- Leads exhaust gas from the left cylinder of an 80 cc two-stroke twin to a silencer under the belly.
- Datum: the centre of the exhaust port's face, which looks down; x toward the aircraft's centreline, y forward, z up.
- Flange on the port: 4 mm plate with a 20.2 mm hole, from z = 0 to -4.
- Silencer mouth: 0.8 mm sheet with a 20.2 mm hole at x 42.5, y -189, z -68, facing forward. The pipe should reach 6 mm into it.
- Landing-gear clamp above the run: its screw heads come down to z = -40 between y -87 and -49.
- It carries part of a 0.4 kg silencer, which also hangs from a rubber mount further aft.
- Hot gas, engine vibration, rain.
- 200 a year.

The gas must turn from straight down to straight aft and move 42.5 mm inward. One tube, 20 x 1.5 mm, does this with two bends and no joint between flange and silencer. Stainless 304 stands the heat and rain, and welds to sheet of the same steel.

From the port the tube drops 31 mm, turns 90° to run aft and 20° inward, and then turns 20° to line up with the silencer. The last 72 mm is straight, which gives the bender a grip and enters the silencer's mouth squarely.

Both bends have a 36 mm radius, so one die makes them; a mandrel keeps the 17 mm bore round. The top of the level run is at z = -58, 18 mm below the clamp's screw heads. The upper end stops 1 mm inside the flange, so the weld can't stand proud of the port face.

The model, in build123d:

```python
"""Left header, drawn from the centre of its upper end, 1 mm below the port's face."""

import math
from build123d import *

Y = Vector(0, 1, 0)
Z = Vector(0, 0, 1)


def sin(degrees):
    return math.sin(math.radians(degrees))


def cos(degrees):
    return math.cos(math.radians(degrees))


def tan(degrees):
    return math.tan(math.radians(degrees))


PORT_X = 70
PORT_Z = 244
SILENCER_X = 27.5
SILENCER_Z = 176
HEADER_D, HEADER_WALL, HEADER_R, HEADER_ANGLE, HEADER_END = 20, 1.5, 36, 20, 72
HEADER_DROP = PORT_Z - 1 - SILENCER_Z
HEADER_RUN = (PORT_X - SILENCER_X) / sin(HEADER_ANGLE)
HEADER_TAIL = HEADER_R * tan(HEADER_ANGLE / 2) + HEADER_END


def tube_along(path, d, wall):
    with BuildSketch(Plane(path @ 0, z_dir=path % 0), mode=Mode.PRIVATE) as section:
        Circle(d / 2)
        Circle(d / 2 - wall, mode=Mode.SUBTRACT)
    sweep(section.sketch, path)


side = -1

knee = Vector(0, 0, -HEADER_DROP)
turn = knee + Vector(-side * sin(HEADER_ANGLE), -cos(HEADER_ANGLE), 0) * HEADER_RUN
way = (turn - knee).normalized()
lead = HEADER_R * tan(HEADER_ANGLE / 2)
with BuildPart() as part:
    with BuildLine() as path:
        Line((0, 0, 0), knee + Z * HEADER_R)
        TangentArc(knee + Z * HEADER_R, knee + way * HEADER_R, tangent=-Z)
        Line(knee + way * HEADER_R, turn - way * lead)
        TangentArc(turn - way * lead, turn - Y * lead, tangent=way)
        Line(turn - Y * lead, turn - Y * HEADER_TAIL)
    tube_along(path.wire(), HEADER_D, HEADER_WALL)

result = part.part
```
